You are designing the back half of a small robot's head. Datum: the seam with the front half, and the top of the torso's roof at that seam.

The head is 143 mm wide at the seam and stands from height 5 to 95. The front half has a rebate half a wall deep for a 2.5 mm lip, and four bosses for 2.9 mm screws at x ±62, heights 14 and 85. These end 11 mm in front of the seam. Screws come from behind.

The head stands on the torso's roof, 2.2 mm thick and falling 1 degree to the rear. Its opening is 113.5 mm wide at the seam, narrows to 112.1 mm and ends 13.2 mm behind the seam. The torso's rear half is slid on from behind afterwards. The head, about 0.3 kg, must not rock, and a cable passes down into the torso. A speaker, 36 mm across and 5 mm deep, faces rearward at height 50. 10,000 a year.

I mould this half in ABS, 22 mm deep with 2 mm walls, 1 degree of draft and rounded edges. A half-wall lip fits the front's rebate and hides the seam.

The front's bosses end well inside, so four posts reach 11 mm past the seam to meet them. Deep wells take the screw heads.

Below is half of a hollow neck, 112 mm wide, with a bore of 109 mm that leaves ample room for the cable. Its two flanges stand out 3 mm, and overlap the torso's roof above and below by 2.3 mm at the seam and 2.8 mm at the rear. A free sliding fit would let the head rock, so two tapered pads near each corner pinch the roof's edge. At their root they are set for 0.04 mm of crush on each face, but the edge stops 0.2 mm short of it, where the taper leaves about 0.03 mm. The taper also leads the torso's rear half in.

The speaker sits in a ring, 36.3 mm inside and 3 mm high. Seven slots, 1.6 mm wide at 4 mm pitch, let the sound out through the rear wall.

CAD program (build123d, mm):

```python
"""Head rear. Heights (z) count from the table, 161 mm below the datum on the torso's roof; y counts from the seam to the rear."""

import math
from build123d import *

DRAFT, RIB_DRAFT = 1, 0.5
SHUT_OFF = 3
TORSO = dict(w=159, z0=24, z1=161, front=51, rear=59, brow=14, edge=6, sill=3)
TORSO_WALL, LIP_H = 2.2, 2.5
HEAD = dict(w=143, z0=166, z1=256, front=35, rear=22, brow=7, edge=5, sill=4)
HEAD_WALL = 2
NECK_W, NECK_BORE_W, NECK_FRONT, NECK_REAR, NECK_Z, NECK_FLANGE = 112, 109, 24, 13, 155.6, 3
NECK_PAD_X = 44
NECK_PAD_W = 8
NECK_CRUSH = 0.04
SCREEN_Z = 211
HEAD_SCREWS, HEAD_BOSS_Y = [(x, z) for x in (-62, 62) for z in (175, 246)], -11
SPEAKER_D = 36
GRILLE_PITCH = 4
ST29 = (2.3, 6, 3.2, 6)
CUT = Mode.SUBTRACT


def circles(points, d):
    with BuildSketch(mode=Mode.PRIVATE) as s:
        with Locations(*points):
            Circle(d / 2)
    return s.sketch


def panel(x0, x1, y0, y1, r=0):
    with BuildSketch(mode=Mode.PRIVATE) as s:
        with Locations(((x0 + x1) / 2, (y0 + y1) / 2)):
            RectangleRounded(abs(x1 - x0), abs(y1 - y0), r) if r else Rectangle(abs(x1 - x0), abs(y1 - y0))
    return s.sketch


def centred(at, w, h, r=0):
    return panel(at[0] - w / 2, at[0] + w / 2, at[1] - h / 2, at[1] + h / 2, r)


def slots(points, d, travel, angle=0):
    with BuildSketch(mode=Mode.PRIVATE) as s:
        with Locations(*points):
            SlotCenterToCenter(travel, d, rotation=angle)
    return s.sketch


def rounded(corners):
    """A polygon from corners (x, y) or (x, y, radius), counter-clockwise."""
    with BuildSketch(mode=Mode.PRIVATE) as s:
        Polygon(*[c[:2] for c in corners], align=None)
        for c in corners:
            if c[2:]:
                fillet(s.vertices().sort_by_distance((c[0], c[1], 0))[0], c[2])
    return s.sketch


def drafted(sketch, a, b, draft, on):
    solids = []
    for face in sketch.faces():
        face = face if face.normal_at().Z > 0 else -face
        solid = Solid.extrude_taper(face, (0, 0, abs(b - a)), draft) if draft else Solid.extrude(face, (0, 0, abs(b - a)))
        solids.append(on.offset(a).location * (solid if b > a else solid.mirror(Plane.XY)))
    return solids


def along_y(sketch, y0, y1, draft=0, mode=Mode.ADD):
    """Extrudes a sketch in x and z from y0 to y1; its sides lean in by the draft on the way."""
    add(drafted(sketch, -y0, -y1, draft, Plane.XZ), mode=mode)


def grown(size, length, draft):
    """What a size across two drafted faces has become over a length."""
    return size + 2 * abs(length) * math.tan(math.radians(draft))


def half_body(size, side, inset=0, past=0):
    """The front (side -1) or rear half of a rounded box, drafted from the seam at y = 0. Inset gives the room in it, which may run past the seam."""
    depth = size["front" if side < 0 else "rear"] - inset
    w, h = (grown(v - 2 * inset, past, DRAFT) for v in (size["w"], size["z1"] - size["z0"]))
    with BuildPart(mode=Mode.PRIVATE) as p:
        along_y(centred((0, (size["z0"] + size["z1"]) / 2), w, h), -side * past, side * depth, DRAFT)
        end = p.faces().sort_by(Axis.Y)[0 if side < 0 else -1]
        fillet(end.edges().sort_by(Axis.Z)[-1], size["brow"] - inset)
        flanks = [e for e in p.edges() if abs(e.center().X) > w / 2 - 3 and e.center().Z > size["z0"] + 5 and side * e.center().Y > 1]
        fillet(flanks, size["edge"] - inset)
        sole = p.faces().sort_by(Axis.Z)[0]
        fillet([e for e in sole.edges() if side * e.center().Y > 1], size["sill"] - inset)
    return p.part


def seam_outline(size, inset, gap):
    x, z0, z1 = size["w"] / 2 - inset, size["z0"] + inset, size["z1"] - inset
    low, high = size["sill"] - inset, size["edge"] - inset
    with BuildSketch(mode=Mode.PRIVATE) as s:
        add(rounded([(-x, z0, low), (x, z0, low), (x, z1, high), (-x, z1, high)]))
        if gap:
            add(gap, mode=CUT)
    return s.sketch


def half_shell(size, wall, side, room=None, gap=None):
    """The rear half has a lip, the front half the rebate for it; both leave out the gap."""
    add(half_body(size, side))
    if side > 0:
        along_y(seam_outline(size, wall / 2 + 0.05, gap), 0, -LIP_H, DRAFT)
    else:
        along_y(seam_outline(size, wall / 2 - 0.05, gap), 0, -LIP_H - 0.2, DRAFT, CUT)
    add(room or half_body(size, side, wall, LIP_H + 1), mode=CUT)


def screw_wells(points, y_mouth, y_floor, screw, travel=0):
    """Deep wells for screws that come from the rear; with a travel they are slots."""
    section = lambda d: slots(points, d, travel) if travel else circles(points, d)
    along_y(section(grown(screw[3], y_mouth - y_floor, RIB_DRAFT)), y_mouth, y_floor + 2, RIB_DRAFT, CUT)
    along_y(section(screw[2]), y_floor + 2, y_floor, mode=CUT)


def neck_bore(side, low, mode=Mode.ADD):
    """It narrows away from the seam."""
    end = side * ((NECK_FRONT if side < 0 else NECK_REAR) - HEAD_WALL)
    along_y(panel(-NECK_BORE_W / 2, NECK_BORE_W / 2, low, HEAD["z0"] + 5), -side * LIP_H, end, SHUT_OFF, mode)


def neck(side):
    """Half of the hollow neck, whose flanges take the torso's roof between them."""
    y = side * (NECK_FRONT if side < 0 else NECK_REAR)
    along_y(panel(-NECK_W / 2, NECK_W / 2, NECK_Z, HEAD["z0"] + 0.85), 0, y, RIB_DRAFT)
    along_y(panel(-NECK_W / 2 - NECK_FLANGE, NECK_W / 2 + NECK_FLANGE, NECK_Z, TORSO["z1"] - TORSO_WALL - 0.4), 0, y + side * NECK_FLANGE, RIB_DRAFT)
    along_y(panel(-NECK_W / 2 - NECK_FLANGE, NECK_W / 2 + NECK_FLANGE, TORSO["z1"] + 0.2, TORSO["z1"] + HEAD_WALL), 0, y + side * NECK_FLANGE, RIB_DRAFT)
    # at each corner, two tapered pads pinch the roof's edge
    roof = TORSO["z1"] - grown(0, y, DRAFT) / 2
    for x in (-NECK_PAD_X, NECK_PAD_X):
        for z0, z1 in ((roof - NECK_CRUSH, TORSO["z1"] + HEAD_WALL / 2), (NECK_Z + 0.6, roof - TORSO_WALL + NECK_CRUSH)):
            along_y(panel(x - NECK_PAD_W / 2, x + NECK_PAD_W / 2, z0, z1), y, y + side * (NECK_FLANGE - 0.5), 3)
    neck_bore(side, NECK_Z - 2, CUT)


back, inner = HEAD["rear"], HEAD["rear"] - HEAD_WALL
well_d = grown(ST29[3], back - HEAD_BOSS_Y, RIB_DRAFT) + 3
with BuildPart() as p:
    half_shell(HEAD, HEAD_WALL, 1)
    neck(1)
    along_y(circles(HEAD_SCREWS, well_d), inner + 0.3, HEAD_BOSS_Y, RIB_DRAFT)
    screw_wells(HEAD_SCREWS, back, HEAD_BOSS_Y, ST29)
    # seat and grille of the speaker
    along_y(circles([(0, SCREEN_Z)], SPEAKER_D + 3), inner, inner - 3, DRAFT)
    along_y(circles([(0, SCREEN_Z)], SPEAKER_D + 0.3), inner - 3, inner, mode=CUT)
    for k in range(-3, 4):
        along_y(slots([(k * GRILLE_PITCH, SCREEN_Z)], 1.6, 2 * math.sqrt(14**2 - (k * GRILLE_PITCH) ** 2), 90), back, inner, mode=CUT)

result = p.part
```
